A 750 W servomotor stands upright in a robot's turret and must drive a gear wheel well below the end of its shaft. Design the driving gear that fits on the shaft.

Everything is measured downward from the motor's mounting face, on the motor's axis. The shaft is Ø19 and 35 long, with a 6 × 6 × 25 key from 7 to 32 and an M5 thread in its end. A 36 mm lip seal, from 6 to 13, must run on your piece and keep the gear grease out of the motor. The whole piece goes in from above through the seal and a Ø42 hole.

The mating wheel has 70 teeth, module 1.5, 20°, and its face lies from 54 to 66. The axes are 66.75 apart.

Peak torque is 7.2 N m at up to 3,000 rpm, reversing constantly. The piece must come off the shaft again when a motor is replaced. We build 300 robots a year with one each.

The centre distance gives 2 × 66.75 / 1.5 − 70 = 19 teeth. Their root radius is only 12.4 mm, while the keyway in a Ø19 bore reaches 12.3 mm, and 15.3 mm with the round back that an end mill leaves. Teeth over the shaft would have no rim left, so they stand beyond its end, from 53 to 67 mm below the motor.

One piece joins them to a Ø36 sleeve, which grips the shaft and is the seal's track. Between them a Ø24 neck lies just under the tooth roots, so the hob can run out. The teeth's Ø31.5 and the sleeve both pass the Ø42 hole.

An M5 screw from below draws a 12 mm thick floor against the shaft's end, with its head in a Ø10 counterbore, so the pinion comes off with a hex key. The key carries the torque. Grease could still creep past the screw and up the keyway, which opens above the seal, so the screw goes in with medium-strength thread locker on its thread and under its head. The hex key still undoes it, and it gets fresh locker each time the pinion goes back on.

It is 16MnCr5, hobbed and case-hardened, with bore and seal track ground. The trade-off is overhang: about 540 N acts 60 mm from the motor's face, which the motor's maker must accept.

CAD program (build123d, mm):

```python
"""J1 pinion. Its z = 0 is the lower end of the teeth, 67 mm below the motor's mounting face, and +z points up to the motor.
PINION_Z, SLEEVE_Z and J1_MOTOR_Z are heights in the turret, where the motor's face lies at 286."""

import math
from typing import NamedTuple
from build123d import *

LEAD_IN = 0.5
SEAL_LEAD, SEAL_ANGLE = 2.5, 20  # lead-in cone of a bore that takes an O-ring; the pinion has none
CORE_DRILL = {3: 2.5, 4: 3.3, 5: 4.2, 6: 5, 8: 6.8, 10: 8.5, 12: 10.5, 32: 30.5}
CLEARANCE = {3: 3.4, 4: 4.5, 5: 5.5, 6: 6.6, 8: 9, 10: 11, 16: 18}
WAYS = {"+X": (1, 0, 0), "-X": (-1, 0, 0), "+Y": (0, 1, 0), "-Y": (0, -1, 0), "+Z": (0, 0, 1), "-Z": (0, 0, -1)}


def facing(at, way):
    """The plane through a point that looks one way."""
    normal = Vector(WAYS.get(way, way))
    return Plane(at, x_dir=(0, 1, 0) if abs(normal.X) > 0.9 else (1, 0, 0), z_dir=normal)


def polar(radius, angle):
    return radius * math.cos(math.radians(angle)), radius * math.sin(math.radians(angle))


def turned(profile, at=Plane.XY):
    """A solid of revolution about the plane's z, from (radius, height) corners."""
    return at * Solid.revolve(Face(Wire.make_polygon([(r, 0, z) for r, z in profile])), 360, Axis.Z)


def block(x, y, z):
    return Solid.make_box(abs(x[1] - x[0]), abs(y[1] - y[0]), abs(z[1] - z[0]), Plane((min(x), min(y), min(z))))


def holes(*patterns):
    """Cuts hole patterns out of the part that is being built."""
    tools = []
    for h in patterns:
        r, air = h.d / 2, 0.01 if h.kind in ("drill", "nut", "ream") else 0
        if h.kind == "seat":
            wall = [(r + LEAD_IN, 0), (r, -LEAD_IN), (r, -h.depth), (0, -h.depth)]
        elif h.kind == "seal":
            wall = [(r + SEAL_LEAD * math.tan(math.radians(SEAL_ANGLE)), 0), (r, -SEAL_LEAD), (r, -h.depth), (0, -h.depth)]
        elif h.kind in ("tap", "dowel"):
            core = CORE_DRILL[h.d] / 2 if h.kind == "tap" else r - 0.1
            wall = [(r, 0), (r, -h.depth), (core, -h.depth), (core, -h.drilled()), (0, -h.drilled() - core * math.tan(math.radians(31)))]
        else:
            wall = [(r, air), (r, -h.depth - air), (0, -h.depth - air)]
        tool = turned([(0, air), *wall])
        tools += [place * tool for place in h.places()]
    add(tools, mode=Mode.SUBTRACT)


def outline(points, radius=0):
    """A face through corners (u, v) or (u, v, radius)."""
    with BuildSketch() as sketch:
        with BuildLine():
            Polyline(*[p[:2] for p in points], close=True)
        make_face()
        for p in points:
            if r := p[2] if len(p) > 2 else radius:
                fillet(sketch.vertices().sort_by_distance((*p[:2], 0))[0], r)
    face = sketch.face()
    return face if face.normal_at().Z > 0 else -face


class Key(NamedTuple):
    """Parallel key DIN 6885 A, and how far it lies in the shaft and its keyway rises in the hub."""

    size: float
    length: float
    sunk: float
    rise: float

    def place(self, d, z):
        return Pos(d / 2 - self.sunk, 0, z)

    def way(self, d, low, high):
        return block((0, d / 2 + self.rise), (-self.size / 2, self.size / 2), (low, high))


KEY = Key(6, 25, 3.5, 2.8)


class Plug(NamedTuple):
    """A motor's plugs, and how far their sockets stand out."""

    square: float
    height: float
    socket: float


PLUG = Plug(14, 8, 5)


class Motor(NamedTuple):
    """AC servomotor. In its own frame, its mounting face lies at z = 0 and its shaft points to +z."""

    square: float
    diagonal: float
    pilot: float
    circle: float
    screw: int
    flange: float
    stator: float
    brake: float
    encoder: float
    shaft: float
    reach: float
    key: Key
    plug: Plug | None  # none on a motor with flying leads

    def outlet(self, which):
        """Face of the socket or lead outlet for power and brake (0) or for the encoder (1). An encoder's lead leaves along the motor."""
        if which == 0:
            return facing((0, self.square / 2 + (self.plug.socket if self.plug else 3), 0.2 * self.square - self.stator), "+Y")
        if not self.plug:
            return facing((0, self.square / 2 + 3.5, -self.stator - self.brake), "+Z")
        return facing((0, 0.36 * self.square + self.plug.socket, -self.stator - self.brake - self.encoder / 2), "+Y")


MOTOR_750 = Motor(80, 106, 70, 90, 6, 8, 84, 32, 24, 19, 35, KEY, PLUG)
INPUT_GRIP = 12
MODULE = 1.5
PINION_TEETH = 19
BACKLASH = 0.1
PINION_Z, PINION_WIDTH, PINION_NECK, SLEEVE, SLEEVE_Z = 219, 14, 24, 36, (252, 281)
J1_MOTOR_Z = 286


def broken(radius, low, high):
    """A diameter with a chamfer at each end, listed upward."""
    return [(radius - LEAD_IN, low), (radius, low + LEAD_IN), (radius, high - LEAD_IN), (radius - LEAD_IN, high)]


def through(d, low, high):
    """A bore with a lead-in at each end, listed downward."""
    return [(d / 2 + LEAD_IN, high), (d / 2, high - LEAD_IN), (d / 2, low + LEAD_IN), (d / 2 + LEAD_IN, low)]


def tip_radius(teeth):
    return MODULE * (teeth + 2) / 2


def gear_outline(teeth):
    """Involute teeth of 20 degrees, one of them on +x."""
    pitch_r, tip, pressure = MODULE * teeth / 2, tip_radius(teeth), math.radians(20)
    base, root = pitch_r * math.cos(pressure), pitch_r - 1.25 * MODULE
    half = lambda r: math.degrees((math.pi * MODULE / 2 - BACKLASH) / (2 * pitch_r) + math.tan(pressure) - pressure - math.tan(a := math.acos(min(base / r, 1))) + a)
    foot, edges = max(base, root), []
    for k in range(teeth):
        at = lambda r, side, turn=360 * k / teeth: Vector(polar(r, turn + side * half(r)))
        for side in (-1, 1):
            edges.append(Edge.make_three_point_arc(at(foot, side), at((foot + tip) / 2, side), at(tip, side)))
            edges += [Edge.make_line(at(root, side), at(foot, side))] if foot > root else []
        edges.append(Edge.make_three_point_arc(at(tip, -1), at(tip, 0), at(tip, 1)))
        edges.append(Edge.make_three_point_arc(at(root, 1), at(root, 0, 360 * (k + 0.5) / teeth), at(root, -1, 360 * (k + 1) / teeth)))
    return Face(Wire(edges))


def gear(outside, inside, teeth, width, *patterns):
    with BuildPart() as part:
        revolve(Plane.XZ * outline(outside + inside), Axis.Z)
        extrude(Face(Wire.make_circle(tip_radius(teeth) + 1), [gear_outline(teeth).outer_wire()]), width, dir=(0, 0, 1), mode=Mode.SUBTRACT)
        if patterns:
            holes(*patterns)
    return part.part


PINION_SLEEVE = [z - PINION_Z for z in SLEEVE_Z]
PINION_SEAT = J1_MOTOR_Z - MOTOR_750.reach - PINION_Z
PINION_OUTSIDE = [*broken(tip_radius(PINION_TEETH), 0, PINION_WIDTH)[:2], (tip_radius(PINION_TEETH), PINION_WIDTH), (PINION_NECK / 2, PINION_WIDTH), (PINION_NECK / 2, PINION_SLEEVE[0] - 8),
                  (SLEEVE / 2 - 1, PINION_SLEEVE[0] - 3), (SLEEVE / 2, PINION_SLEEVE[0]), *broken(SLEEVE / 2, *PINION_SLEEVE)[2:]]
PINION_SINK = (10, PINION_SEAT - INPUT_GRIP)  # for the head of the end screw, under which thread locker keeps the grease out of the bore
PINION_INSIDE = [*through(MOTOR_750.shaft, 0, PINION_SLEEVE[1])[:2], (MOTOR_750.shaft / 2, PINION_SEAT), (CLEARANCE[5] / 2, PINION_SEAT), (CLEARANCE[5] / 2, PINION_SINK[1]),
                 (PINION_SINK[0] / 2, PINION_SINK[1]), (PINION_SINK[0] / 2, 0)]
KEYWAY_END = Vector(MOTOR_750.shaft / 2 + KEY.rise, 0, PINION_SEAT + 2.5)  # the keyway is blind, so an end mill cuts it, with a round back

with BuildPart() as pinion:
    add(gear(PINION_OUTSIDE, PINION_INSIDE, PINION_TEETH, PINION_WIDTH))
    with BuildSketch(Plane.XY.offset(KEYWAY_END.Z)):
        with Locations((KEYWAY_END.X / 2, 0)):
            SlotCenterToCenter(KEYWAY_END.X, KEY.size)
    extrude(amount=MOTOR_750.reach, mode=Mode.SUBTRACT)

result = pinion.part
```
